The outer roof of a delivery robot's lid sheds rain and carries a lidar, a satellite receiver and the pod that covers them. Measured from the top of the light band that it rests on, with x from the middle and y rearward, the band's outline is 331 mm wide, from y = −244.5 to 230.5; the lid's inner floor offers eight screw seats 12 mm up, at (±55, −182), (±105, 0), (±66, 92) and (±100, 176); latch parts reach 18.5 mm up at y = −197. The lidar has four M3 threads 44 mm apart about (0, 86), the receiver sits at (0, 14), both with plugs underneath, and the pod, 144 mm wide from y = −13 to 128, takes six 2.9 mm screws from below. The motor lifts this part at every delivery, so weight counts; 250 a year.

Lidar, receiver and pod's gasket all want a flat seat, so the crown is flat at 26 mm above the band. It falls to the edge in a shoulder of 61 mm radius that sheds the rain. The flat is about 237 × 381 mm, larger than the pod needs. Its inner face is 23.5 mm up, which clears the latch by 5 mm.

I mould it in PC-ABS, 2.5 mm thick, and paint it. The sprue can stand where the pod will hide its mark.

Eight bosses hang from the crown down to the screw seats. Their 3.4 mm holes take thread-forming screws from below and stop 1.5 mm under the crown's top, so none of them opens to the rain. Where they meet the crown their walls are 2.6 mm thick against its 2.5 mm. Set straight on it, each would make a spot 3.2 mm thick and leave a sink mark on top, and the pod would hide only two of the eight. So a ring 1.8 mm wide and 1 mm deep is sunk into the crown's inner face round each boss, which leaves 1.5 mm there, as over the hole. The thickest spot is then 2.6 mm. A boss wall of 60% of the crown's thickness, the usual limit against sink marks, would make 2.7 mm, so the roof needs no filling before painting.

The only openings are under the pod: two of 16 mm for the plugs, four for the lidar's screws and six for the pod's. The pod's gasket has to keep them dry. At the edge, the skin's foot stands about 3 mm inside the band's outline, so rain off the shoulder lands on a ledge and would creep under a dry foot. I therefore bed the foot in silicone: an unbroken 2 mm bead goes on the band before the skin is screwed down, and what squeezes out is smoothed into the corner. It is a neutral-cure silicone of the alkoxy kind, which doesn't craze acrylic or PC-ABS. Whoever opens the lid later has to slit the bead with a thin blade and lay a new one.

The part in CadQuery (millimetres):

```python
"""Lid skin, drawn where it sits on the robot: z is measured from the ground, and the top of the light band lies at z = 487."""

import math
import cadquery as cq

WALL = 2.5  # moulded shells
DRAFT = math.tan(math.radians(1.5))
CLEAR = {2.2: 2.6, 2.9: 3.4, 3: 3.4, 4: 4.5, 4.2: 4.8, 5: 5.5}  # clearance holes by screw size
PILOT = {2.2: 1.7, 2.9: 2.3, 4.2: 3.3}  # holes for thread-forming screws
BOW = 1000  # radius of the front and the back in plan
SEAM_PLAN = (165.5, -244.5, 230.5, 100, 70)
BAND_Z = 477
BAND_H = 10
CROWN_Z, SHOULDER_R, SHOULDER_IN = 513, 61, 53
BOSS_ROOF = 1.5  # the crown's thickness round the screw bosses and over their holes, against sink marks
LID_SCREWS, LID_CUP_Z = [(s * x, y) for s in (-1, 1) for x, y in ((55, -182), (105, 0), (66, 92), (100, 176))], 499
POD_SCREWS = [(s * x, y) for s in (-1, 1) for x, y in ((25, -3), (25, 41), (52, 112))]
LIDAR_Y, LIDAR_HOLES, GNSS_Y = 86, 44, 14


def level(z):
    """A workplane seen from above: its x is x, its y is y."""
    return cq.Workplane("XY", origin=(0, 0, z))


def rods(spots, d, start, end, taper):
    """Round bosses or holes between two heights, d across at the first; taper narrows the radius for each mm of the way."""
    length = end - start
    rod = cq.Solid.makeCone(d / 2, d / 2 - taper * length, length)
    return level(start).pushPoints(spots).eachpoint(lambda loc: rod.moved(loc), True)


def plan(z, half, front, rear, r_front, r_rear, inset=0):
    """The body's outline from above: straight sides, bowed ends, round corners."""
    half, bow, ends = half - inset, BOW - inset, []
    for s, end, r in ((1, front + inset, r_front - inset), (-1, rear - inset, r_rear - inset)):
        start = math.asin((half - r) / (bow - r))
        centre = end + s * (r + (bow - r) * (1 - math.cos(start)))
        arc = [(s * (half - r + r * math.sin(t)), centre - s * r * math.cos(t)) for t in (start, start / 2 + math.pi / 4, math.pi / 2)]
        back = [(-x, y) for x, y in arc[::-1]]
        ends.append([*back, (0, end), *arc])
    f, b = ends
    return (
        level(z)
        .moveTo(*f[0])
        .threePointArc(f[1], f[2])
        .threePointArc(f[3], f[4])
        .threePointArc(f[5], f[6])
        .lineTo(*b[0])
        .threePointArc(b[1], b[2])
        .threePointArc(b[3], b[4])
        .threePointArc(b[5], b[6])
        .close()
        .val()
    )


def between(z0, z1):
    return level(z0).rect(700, 700).extrude(z1 - z0)


def lid_form(depth):
    """The solid under the lid's rounded shoulder and flat crown, taken depth under its skin."""
    r, wires = SHOULDER_R - depth, []
    for slope in (30, 44, 58, 72, 86):
        a = math.radians(slope)
        wires.append(plan(CROWN_Z + 0.3 - SHOULDER_R + r * math.sin(a), *SEAM_PLAN, SHOULDER_IN - r * math.cos(a)))
    return cq.Workplane(obj=cq.Solid.makeLoft(wires)).intersect(between(470, CROWN_Z - depth))


under, root = CROWN_Z - WALL, CROWN_Z - BOSS_ROOF
lidar_screws = [(x, LIDAR_Y + y) for x in (-LIDAR_HOLES / 2, LIDAR_HOLES / 2) for y in (-LIDAR_HOLES / 2, LIDAR_HOLES / 2)]

part = lid_form(0).cut(lid_form(WALL))
part = part.intersect(between(BAND_Z + BAND_H, 520))  # the foot is bedded in silicone on the light band

recesses = lid_form(BOSS_ROOF).intersect(rods(LID_SCREWS, 12, under - 1, CROWN_Z, DRAFT))
part = part.cut(recesses)  # the bosses leave a ring of each open
part = part.union(rods(LID_SCREWS, 8, LID_CUP_Z, root + 0.5, -DRAFT / 2))
part = part.cut(rods(LID_SCREWS, PILOT[4.2] + 0.1, LID_CUP_Z, root, DRAFT / 2.5))

part = part.cut(level(under - 1).pushPoints(POD_SCREWS + lidar_screws).circle(CLEAR[3] / 2).extrude(WALL + 2))
part = part.cut(level(under - 1).pushPoints([(0, LIDAR_Y), (0, GNSS_Y)]).circle(16 / 2).extrude(WALL + 2))

result = part
```
